Bind a wire terminal to the outside of a magnet coil so that an installer's screwdriver can't tear it loose.

The coil is 132 mm in diameter. On it lies an insulating pad, 16 mm wide and 1.5 mm thick, and on the pad the terminal's flat brass foot, 9 mm wide and 2 mm thick. Measured along the coil from the middle of the terminal's upright, the flat of the foot runs from 3 to 24 mm. A soldered lead lies in a fork in the foot from 8 mm onwards and must be covered.

The terminal's clamp screw lies parallel to the coil's axis and is tightened to 0.5 Nm. The coil runs hot and is varnished after this step. There are two terminals per coil and 1,000 coils a year.

Tightening the screw tries to roll the foot over one edge. Across its 9 mm width that lifts the other edge with 0.5 Nm / 0.009 m = 56 N.

Glass tape wound right round the coil holds it. It stands the heat and soaks up the varnish, which locks the laps together. The tape leaves the foot's edge at only 22.3° to the foot's flat, so to hold that edge down it must pull with 56 N / sin 22.3° = 148 N. The band is 20 mm wide and 0.8 mm thick, so this gives 148 / 16 = 9.2 MPa, which is little for glass.

It covers the foot from 3.5 to 23.5 mm. That starts just past the terminal's bend and ends just short of the foot's tip, so the tape lies flat and covers the soldered lead. From the foot's edges the tape runs straight to the coil and touches it about 22° to either side. It passes over the pad's edges without bearing on them.

The model, in FreeCAD:

```python
"""Tag band. The tape runs taut from the coil over the terminal's foot.

The coil's axis is z, and the foot lies on the -x side with its tip toward +z.
z = 0 is the band's edge, 3.5 mm from the middle of the terminal's upright.
"""

import FreeCAD as App
import Part
from FreeCAD import Vector
from math import acos, atan2, cos, degrees, hypot, radians, sin


def polar(point, length, angle):
    return point + Vector(length * cos(radians(angle)), length * sin(radians(angle)), 0)


COIL_D = 132
TAG_PAD = (30, 16, 1.5)
BAND_W = 20
BAND_T = 0.8
STRAP_T = 2
STRAP_TAB = 9

top, side = COIL_D / 2 + TAG_PAD[2] + STRAP_T, STRAP_TAB / 2
lift_off = degrees(atan2(side, top) + acos(COIL_D / 2 / hypot(top, side)))
centre = Vector(0, 0, 0)
upper, lower = Vector(-top, side, 0), Vector(-top, -side, 0)

# Inner face of the tape
a, b = [polar(centre, COIL_D / 2, 180 + way * lift_off) for way in (1, -1)]
inside = Part.Wire([
    Part.makeLine(b, upper),
    Part.makeLine(upper, lower),
    Part.makeLine(lower, a),
    Part.Arc(a, Vector(COIL_D / 2, 0, 0), b).toShape(),
])

# Outer face, rounded where the tape bends over the foot
outer_r = COIL_D / 2 + BAND_T
outer_a, outer_b = [polar(centre, outer_r, 180 + way * lift_off) for way in (1, -1)]
upper_bend = [polar(upper, BAND_T, 180 - turn * lift_off) for turn in (1, 0.5, 0)]
lower_bend = [polar(lower, BAND_T, 180 + turn * lift_off) for turn in (0, 0.5, 1)]
outside = Part.Wire([
    Part.makeLine(outer_b, upper_bend[0]),
    Part.Arc(*upper_bend).toShape(),
    Part.makeLine(upper_bend[2], lower_bend[0]),
    Part.Arc(*lower_bend).toShape(),
    Part.makeLine(lower_bend[2], outer_a),
    Part.Arc(outer_a, Vector(outer_r, 0, 0), outer_b).toShape(),
])

height = Vector(0, 0, BAND_W)
band = Part.Face(outside).extrude(height).cut(Part.Face(inside).extrude(height))

result = band
Part.show(result)
```
